People lift a battery pool robot by this part, which also closes its top. Datum: floor, midway between axles; x right, y rear, z up, mm.
- Chassis flanges at x ±149; 3.5 screws at (y,z) (−205,128), (−148,152), (−60,152.5), (45,152.5), (193,139) each side. Its cross wall, y −126, top z 125, bounds the suction room.
- Tracks run outside x ±154; brushes have radius 52.5 about y −202, z 51.
- A basket, 233 x 117, y −108.5 to 8.5, lifts out upward with its latch, which reaches y −118.5, and its hinges, which reach y 20.5; its lid, 226 wide at y −124 and 266 at y 8, rests at z 161.
- Pump housing: lower edge on z = 219.5 + 0.215y, 204 wide at its front end, y 41, ending at y 160.
- Touch board 188 x 22, potted, screws (±80,−140), four leads, cover strip at z 161.
- Sensor windows 31 x 19 at (±108,−227,122), facing forward.
- M40 charging socket at x 90, z 77, rear wall y 214; its plug's tether is held in a 4 mm hole at x 116, z 94.
- Water sensor under the deck, on a 2.9 screw at (114,−172); its seat is at z 144.
- Lift: 200 N by hand.
- Sun and chlorinated water; the nose mustn't trap air.

Sun on a white surface decides the material: ASA, injection moulded with 3.5 walls. The handle is part of the shell. A hand opening of 160 x 32 widens upward, and its 3 mm wall makes the bar ahead of it a channel, open below. Ten screws share the 200 N, 20 N each on average and more at the front, through skirts that lie over the chassis flanges.

The deck is open above the basket and runs into a hump that carries the pump housing. Ahead of the opening, a trough of 200 x 25, sunk 12, takes the board and its resin; four holes in its floor pass the leads. Under the deck a baffle comes down to the chassis' cross wall with a gap of 0.15, which keeps the suction where it is wanted.

The nose is arched over the brushes. Two 4.5 holes high in each skirt let its air out. Slides form these, the screw holes, the sensor windows and the holes for the socket and its plug's tether.

The part in build123d (millimetres):

```python
"""Upper shell."""

from functools import cache
from math import acos, copysign, cos, degrees, hypot, radians, sin, tan
from build123d import *

WALL = 3.5  # the shell's wall
THIN = 3  # the hand opening's wall
DRAFT = 0.6  # degrees, on ribs, bosses and bores
GAP = 0.5  # at seams between pieces that part
SNUG = 0.15  # at the seams of the suction room; narrower than the basket's 0.18 mesh, they pass a twentieth of the flow
VENT = 4.5  # the air leaves the high places of nose and lid, so that the robot sinks
PILOT = 2.8
CLEAR = 3.9
SMALL_BOSS = 6.5
SMALL_PILOT = 2.3
AXLE_Y, AXLE_Z = 156, 87
SIDE_IN = 138.5
BULKHEAD_Y, BULKHEAD_Z = -126, 125
STUD_HOLE = 4
BODY_HALF, DECK_HALF, RIM_X = 153, 136, 146
RIM_R, DECK_R, SKIRT_R = 79, 74, 58
SKIRT_END = 205  # behind it the skirt covers the chassis' flange
DECK_Z = AXLE_Z + DECK_R
TAIL_Y, TAIL_Z, TAIL_LEAN = 214, 46, 1
NOSE_Z, NOSE_HALF = 97, 127
BROW = [(130, 139, -193, 26), (170, 162, -216, 49)]  # height, half width, front and corner radius of the sunk deck
HANDLE = [(133, 80, -201, -169, 26), (166, 87, -204, -160.5, 34)]  # height, half width, front, rear and corner radius
EYE_X, EYE_ANGLE, WINDOW_W, WINDOW_H = 108, 26, 31, 19  # nose sensors
SKIRT_SCREWS = [(-205, 128), (-148, 152), (-60, 152.5), (45, 152.5), (193, 139)]
NOSE_VENT_R, NOSE_VENT_ANGLES = 72.5, (90, 125)  # through the skirts, behind the front wheels
TROUGH_HALF, TROUGH_Y, TROUGH_Z = 100, (-152.5, -127.5), 149  # the resin is poured past the board's ends
PANEL_BOARD_Z = 152.5
PANEL_SCREW_X = 80
PANEL_MID = sum(TROUGH_Y) / 2
TROUGH_LEADS = [(-90, -145), (-90, -135), (90, -145), (90, -135)]
TROUGH_HOLE = 6.5
PANEL_LEAD = 4
NOTCH_X = 124  # where the panel's lead fills its notch in the baffle
WATER_SENSOR = (114, -172, 144)
PORT_X = 90
PORT_Z = 77
PORT_THREAD = 40
TETHER = (-26, 17)
SEAM_Y, SEAM_LEAN = 22.5, 0.28  # the lid's rear edge at the deck, and how it leans back
BRIM_Z, BRIM_RISE = 219.5, 0.215  # the pump housing's lower edge, carried forward to y = 0, and how it rises to the rear
TOWER = [[(103, 30, None), (92, 80, None), (62, 132, None), (0, 159, None)],
         [(103.3, 30, 225), (95, 86, 222), (69, 140, 222), (0, 164, 226)],
         [(103.6, 30, 224), (99.5, 96, 212), (82, 161, 192), (0, 177, 193)],
         [(104, 30, 222.5), (105, 107, 205), (101, 195, 165), (0, 198, 168)]]
FLANK = [TOWER[-1],
         [(121.5, 20, 186), (119.5, 113, 171), (103.5, 208, 148), (0, 210, 150)],
         [(139, 10, 150), (134, 120, 136.8), (108, 217, 125.16), (0, 219, 124.92)]]
LID_RIM = 163.5
SKIRT = [[(0, -124, LID_RIM), (113, -124, LID_RIM), (127, -68, LID_RIM), (133, 8, LID_RIM), (133, 34, LID_RIM), (132.5, 60, LID_RIM)],
         [(0, -120, 169), (93, -108, 168.5), (116, -66, 170), (125, -16, 176), (125.3, 22, 178.5), (124, 60, 181)],
         [(0, -117, 181), (79, -96, 183), (100, -70, 187), (113, -42, 194), (114.5, 9, 201), (111, 60, 208)],
         [(0, -116, None), (73, -95, None), (92, -72, None), (103.5, -42, None), (105, 8, None), (98.5, 60, None)]]
LIP = 2.5


def level(z):
    return Plane.XY.offset(z)


def side(x):
    """The plane across the axles at x; its sketches are drawn in y and z."""
    return Plane.YZ.offset(x)


def lean(height, angle=DRAFT):
    return height * tan(radians(angle))


def polar(r, angle, about=(0, 0)):
    return about[0] + r * cos(radians(angle)), about[1] + r * sin(radians(angle))


def paired(*spots):
    """Each spot and its twin on the other side."""
    return [(way * x, *rest) for x, *rest in spots for way in (1, -1)]


def outline(start, *steps):
    """A closed sketch: a point is a line to it, a pair of points an arc through the first to the second."""
    edges, at = [], start
    for step in (*steps, start):
        arc = isinstance(step[0], tuple)
        to = step[1] if arc else step
        if hypot(to[0] - at[0], to[1] - at[1]) > 1e-6:
            edges.append(Edge.make_three_point_arc(at, *step) if arc else Edge.make_line(at, to))
        at = to
    return Face(Wire(edges))


def oblong(xs, ys, r=0, grow=0):
    """A rectangle with round corners; a single x is its half width."""
    xs = xs if isinstance(xs, tuple) else (-xs, xs)
    with BuildSketch() as sketch:
        with Locations((sum(xs) / 2, sum(ys) / 2)):
            w, h = abs(xs[1] - xs[0]) + 2 * grow, abs(ys[1] - ys[0]) + 2 * grow
            RectangleRounded(w, h, r + grow) if r else Rectangle(w, h)
    return sketch.face()


def centred(w, h, at=(0, 0), r=0):
    return oblong((at[0] - w / 2, at[0] + w / 2), (at[1] - h / 2, at[1] + h / 2), r)


def prism(sketch, plane, height, draft=DRAFT):
    """The sketch drawn out from the plane, its sides leaning in by the draft."""
    way = plane.z_dir * copysign(1, height)
    solid = Solid.extrude(plane * sketch, way * abs(height))
    sides = [face for face in solid.faces() if abs(face.normal_at().dot(way)) < 0.5]
    return solid.draft(sides, Plane(plane.origin, z_dir=way), draft) if draft else solid


def across(sketch, x0, x1):
    return prism(sketch, side(x0), x1 - x0, 0)


def peg(plane, at, d, height, draft=DRAFT):
    foot = Plane(plane.from_local_coords((*at[:2], 0)), plane.x_dir, plane.z_dir * copysign(1, height))
    if not draft:
        return Solid.make_cylinder(d / 2, abs(height), foot)
    return Solid.make_cone(d / 2, d / 2 - lean(abs(height), draft), abs(height), foot)


def pocket(sketch, plane, height, draft=DRAFT):
    add(prism(sketch, plane, height, draft), mode=Mode.SUBTRACT)


def bosses(plane, spots, d, height, draft=DRAFT):
    add([peg(plane, at, d, height, draft) for at in spots])


def bores(plane, spots, d, height, draft=0):
    add([peg(plane, at, d, height, draft) for at in spots], mode=Mode.SUBTRACT)


def pilots(plane, spots, depth, d=PILOT):
    """Cored holes for thread-forming screws."""
    bores(plane, spots, d, depth, DRAFT)


def both_sides(*shapes):
    return [*shapes, *(shape.mirror(Plane.YZ) for shape in shapes)]


def skin(*stacks, ruled=()):
    """A solid lofted through stacks of rings; where one stack ends and the next begins there is a crease."""
    faces = [face for k, rings in enumerate(stacks) for face in Shell.make_loft(rings, ruled=k in ruled).faces()]
    return Solid(Shell([*faces, Face(stacks[0][0]), Face(stacks[-1][-1])])).fix()


def brim(y):
    return BRIM_Z + BRIM_RISE * y


def seam(z):
    return SEAM_Y + SEAM_LEAN * (z - DECK_Z)


def ahead_of_seam(shift=0):
    return across(outline((seam(100) + shift, 100), (seam(300) + shift, 300), (-300, 300), (-300, 100)), -200, 200)


def tail(z):
    return TAIL_Y + lean(AXLE_Z - z, TAIL_LEAN)


def body_profile(r, rear=None, low=30):
    """The body seen from the side, round both axles; with rear, its tail is cut off that far inside the rear wall."""
    front, back = (-AXLE_Y, AXLE_Z), (AXLE_Y, AXLE_Z)
    nose = [(-AXLE_Y - r, low), polar(r, 180, front), (polar(r, 135, front), polar(r, 90, front)), polar(r, 90, back)]
    if rear is None:
        return outline(*nose, (polar(r, 65, back), polar(r, 40, back)), (polar(r, 20, back), polar(r, 0, back)), (AXLE_Y + r, low))
    knee = polar(r, degrees(acos((tail(133) - rear - AXLE_Y) / r)), back)
    return outline(*nose, (polar(r, 65, back), (tail(knee[1]) - rear, knee[1])), (tail(AXLE_Z) - rear, AXLE_Z), (tail(low) - rear, low))


def hump_ring(row, inset, top=False):
    inward = [(0.8, 0), (0.8, 0.15), (0.7, 0.7), (0, 0.9)]
    flat = [(x - a * inset, y - b * inset, z) for (x, y, z), (a, b) in zip(row, inward)]
    a, b, c, d = [Vector(x, y, brim(y) if top else z - 0.7 * inset) for x, y, z in flat]
    if row is FLANK[-1]:
        a, b, c, d = [Vector(p.X, p.Y, a.Z - 0.12 * (p.Y - a.Y)) for p in (a, b, c, d)]
    twin = lambda p: Vector(-p.X, p.Y, p.Z)
    return Wire([Edge.make_three_point_arc(*three) for three in ((a, b, c), (c, d, twin(c)), (twin(c), twin(b), twin(a)))] + [Edge.make_line(twin(a), a)])


def handle_funnel(grow=0):
    """The hand opening; its lower end is the lower edge of its wall."""
    rings = []
    for z, half, front, rear, r in HANDLE:
        half, front, rear, r, small = half + grow, front - grow, rear + grow, r + grow, 3 + grow
        big, low = (half - r, rear - r), (half - small, front + small)
        right = [polar(small, 270, low), polar(small, 315, low), polar(small, 0, low), polar(r, 0, big), polar(r, 45, big), polar(r, 90, big)]
        left = [(-x, y) for x, y in reversed(right)]
        rings.append(level(z) * outline(right[0], tuple(right[1:3]), right[3], tuple(right[4:]), left[0], tuple(left[1:3]), left[3], tuple(left[4:])).outer_wire())
    return Solid.make_loft(rings, ruled=True)


@cache
def shell_body(inset=0):
    """The shell's outer form, or the same so far inside it."""
    low = 30 - inset
    deck, rim = body_profile(DECK_R - inset, inset, low), body_profile(RIM_R - inset, None, low)
    stations = [(DECK_HALF + inset / 2, deck), (RIM_X + inset / 2, rim), (BODY_HALF + 2, rim)]
    stations = [(-x, profile) for x, profile in reversed(stations)] + stations
    with BuildPart() as body:
        add(Solid.make_loft([side(x) * profile.outer_wire() for x, profile in stations], ruled=True))
        sunk = Solid.make_loft([level(z) * oblong(half, (front, 0), r, inset).outer_wire() for z, half, front, r in BROW], ruled=True)
        nose = across(rim & oblong((-300, -AXLE_Y - 4), (0, 200)), -RIM_X - 3, RIM_X + 3)
        add(nose - sunk)  # the handle bar stands proud of the deck
        half = BODY_HALF - inset + lean(AXLE_Z - 10)
        add(prism(oblong(half, (-300, 300)), level(10), 170), mode=Mode.INTERSECT)
        hump = skin([hump_ring(row, inset, row is TOWER[0]) for row in TOWER], [hump_ring(row, inset) for row in FLANK])
        behind = across(outline((tail(100) - inset, 100), (tail(200) - inset, 200), (300, 200), (300, 100)), -200, 200)
        add(hump - ahead_of_seam() - behind)
    return body.solid()


def deck_opening():
    _, corner, mid, fold, *_ = [(x - LIP - 0.5, y) for x, y, _ in SKIRT[0]]
    front, rear = corner[1] + LIP, SEAM_Y + 4
    right = [(corner[0], front), (mid, (fold[0] - 1, rear))]
    return outline(*right, (1 - fold[0], rear), ((-mid[0], mid[1]), (-corner[0], front)))


def eye_plane(way):
    """The seat of a nose sensor's bezel; its z points forward."""
    y, z = polar(RIM_R, 180 - EYE_ANGLE, (-AXLE_Y, AXLE_Z))
    return Plane((way * EYE_X, y, z), (1, 0, 0), (0, -1, 0))


def port_plane():
    return Plane((PORT_X, tail(PORT_Z), PORT_Z), (-1, 0, 0), (0, cos(radians(TAIL_LEAN)), sin(radians(TAIL_LEAN))))


def wall_x(z):
    """The inner face of the chassis' side wall."""
    return SIDE_IN + lean(z)


def skirt_arch(grow=0):
    """What is left open under a side skirt."""
    return body_profile(SKIRT_R + grow) & outline((-300, 0), (SKIRT_END + grow + 3, 0), (SKIRT_END + grow - 3, 200), (-300, 200))


def nose_vents():
    return [polar(NOSE_VENT_R, angle, (-AXLE_Y, AXLE_Z)) for angle in NOSE_VENT_ANGLES]


with BuildPart() as room:
    add(shell_body(WALL))
    add(handle_funnel(THIN), mode=Mode.SUBTRACT)
    pocket(oblong(TROUGH_HALF, TROUGH_Y, 3, WALL), level(DECK_Z), TROUGH_Z - WALL - DECK_Z)
    baffle, top = (BULKHEAD_Y - 1.5, BULKHEAD_Y + 1.3), DECK_Z + 3  # it closes on the bulkhead, the walls and their flanges
    pocket(oblong(wall_x(top) - SNUG, baffle), level(top), BULKHEAD_Z + SNUG - top)
    pocket(oblong(BODY_HALF, baffle), level(top), DECK_Z - WALL - GAP + SNUG - top)
    bores(level(TROUGH_Z), paired((PANEL_SCREW_X, PANEL_MID)), SMALL_BOSS, -7.5, DRAFT)
    bores(level(DECK_Z), [WATER_SENSOR], SMALL_BOSS + 0.4, WATER_SENSOR[2] - DECK_Z, DRAFT)
with BuildPart() as shell:
    add(shell_body())
    add(room.part, mode=Mode.SUBTRACT)
    apron = prism(oblong(wall_x(AXLE_Z) - SNUG, (200, 230)), level(AXLE_Z), TAIL_Z - AXLE_Z)  # fills the tail from wall to wall
    add(prism(oblong(200, (-300, 300)), level(AXLE_Z), -80, 0) - apron, mode=Mode.SUBTRACT)
    add(both_sides(prism(skirt_arch(), side(BODY_HALF + 1), RIM_X - BODY_HALF, 2)), mode=Mode.SUBTRACT)  # side skirts
    pocket(oblong(NOSE_HALF + 11, (-260, -225)), level(AXLE_Z - 1), 4, 5)  # arch over the brushes
    pocket(oblong(NOSE_HALF + 6, (-260, -220)), level(AXLE_Z), NOSE_Z - AXLE_Z, 35)
    add(handle_funnel(), mode=Mode.SUBTRACT)
    pocket(deck_opening(), level(DECK_Z + 0.01), -WALL - 0.5, 0)
    pocket(oblong(TROUGH_HALF, TROUGH_Y, 3), level(DECK_Z), TROUGH_Z - DECK_Z)  # for the panel board
    bosses(level(TROUGH_Z), paired((PANEL_SCREW_X, PANEL_MID)), SMALL_BOSS, PANEL_BOARD_Z - TROUGH_Z)
    pilots(level(PANEL_BOARD_Z), paired((PANEL_SCREW_X, PANEL_MID)), -8.7, SMALL_PILOT)
    bores(level(TROUGH_Z), TROUGH_LEADS, TROUGH_HOLE, -WALL)
    pilots(level(WATER_SENSOR[2]), [WATER_SENSOR], 12, SMALL_PILOT)
    pocket(centred(PANEL_LEAD + 0.3, 8, (-NOTCH_X, BULKHEAD_Y)), level(BULKHEAD_Z), PANEL_LEAD + SNUG, 2)
    for way in (1, -1):
        pocket(centred(WINDOW_W, WINDOW_H, r=3), eye_plane(way).offset(8), -20, 0)
        bores(side(way * (RIM_X + 2.5)), SKIRT_SCREWS, CLEAR, way * 6)
        bores(side(way * (RIM_X + 2.5)), nose_vents(), VENT, way * 6)
    bores(port_plane().offset(1), [(0, 0)], PORT_THREAD + 0.3, -5)
    bores(port_plane().offset(1), [TETHER], STUD_HOLE, -5)

result = shell.part
```
